A charging robot's pedestal needs a floor between its hollow plinth and the cabinet above. Measured from the pedestal's centre, it closes a plinth wall of 386 x 466 mm outside with R33 corners, and carries a cabinet shell of 370 x 450. Four 40 mm square posts pass through at x ±140, y ±202.5. Fitters must reach four M16 floor anchors at x ±130, y ±145, about 230 mm below. They then shut the way with a gasketed lid of 308 x 348, held by twelve M4 screws round its edge at x ±48.7 and ±146, y ±55.3 and ±166. Three M20 cable glands sit at y 195, x 32, 65 and 98. The door turns on a Ø6 pin at x −174, y 139, and an M4 earth stud stands at x −60, y 195. It is used outdoors; 50 a year.

The deck carries only sheet work and a lid, since the posts pass through it to the floor. A flat 2 mm sheet of DC01 is enough, and it welds to the plinth wall. Every feature is a through cut, so one laser program makes it without bending.

The outline follows the plinth, which leaves an 8 mm ledge round the shell. The opening is 276 x 316 mm. Its edges lie 8 and 13 mm outside the anchors' centres, so a wrench extension stands upright over each. The lid then laps the edge by 16 mm all round, with its screws in the middle of that lap.

Holes of Ø5.4 take pressed-in M4 nuts, because nobody can hold a loose nut underneath. The post cut-outs are 41 mm square, 0.5 mm clear on each side, so the finished plinth can be lowered over the welded frame. Left open, that gap, which is 1.5 mm wide at the posts' rounded corners, would let damp and dust rise from the plinth past the gasketed lid. So polyurethane sealant fills it from above, all round each post, before the cabinet shell goes on. At the front and rear it is wiped level with the deck, because the shell's wall comes down only 0.5 mm beyond the cut-outs. The sealant has to be cut if the plinth is ever lifted off again. The glands get Ø20.5 holes.

The part in CadQuery (millimetres):

```python
"""Plinth deck."""

import cadquery as cq

CABINET_W = 370
CABINET_D = 450
CABINET_R = 25
PLINTH_LIP = 8
PLINTH_T = 2
SHEET_T = 1.5
PLINTH_W, PLINTH_D, PLINTH_R = CABINET_W + 2 * PLINTH_LIP, CABINET_D + 2 * PLINTH_LIP, CABINET_R + PLINTH_LIP
DOOR_REAR = 150
PIVOT_IN = 11
PIVOT_D = 6
PIVOT = (PIVOT_IN - CABINET_W / 2, DOOR_REAR - PIVOT_IN)
GLANDS = {"service": (32, 195), "mains": (65, 195), "guard": (98, 195)}  # in the deck
POST = 40
POST_X = 140
RIVET_NUT_HEAD = 1
CLINCH_HOLE = 5.4
POST_Y = CABINET_D / 2 - SHEET_T - RIVET_NUT_HEAD - POST / 2
POSTS = [(x, y) for y in (-POST_Y, POST_Y) for x in (-POST_X, POST_X)]
DECK_OPENING = (276, 316)
HATCH_LAP = 16
EARTH_STUDS = {"panel": (-20, 610), "door": (70, 380), "shell": (60, 600), "deck": (-60, 195), "top": (40, 45)}  # each on its own piece
STUD_M = 4
HATCH_HOLES = [(x * (DECK_OPENING[0] + HATCH_LAP) / 2, y * (DECK_OPENING[1] + HATCH_LAP) / 2) for x in (-1, -1 / 3, 1 / 3, 1) for y in (-1, -1 / 3, 1 / 3, 1) if 1 in (abs(x), abs(y))]


def make_plinth_deck():
    opening = cq.Workplane("XY").rect(*DECK_OPENING).extrude(PLINTH_T).edges("|Z").fillet(10)  # reaches the anchors
    posts = (
        cq.Workplane("XY")
        .pushPoints(POSTS)
        .rect(POST + 1, POST + 1)  # sealant fills the gap round each post
        .extrude(PLINTH_T)
        .edges("|Z")
        .fillet(3)
    )
    return (
        cq.Workplane("XY")
        .rect(PLINTH_W, PLINTH_D)
        .extrude(PLINTH_T)
        .edges("|Z")
        .fillet(PLINTH_R)
        .cut(opening)
        .cut(posts)
        .faces(">Z")
        .workplane(origin=(0, 0, PLINTH_T))
        .pushPoints([PIVOT])
        .hole(PIVOT_D + 0.2)
        .pushPoints(list(GLANDS.values()))
        .hole(20.5)
        .pushPoints(HATCH_HOLES)
        .hole(CLINCH_HOLE)
        .pushPoints([EARTH_STUDS["deck"]])
        .hole(STUD_M)
    )


result = make_plinth_deck()
```
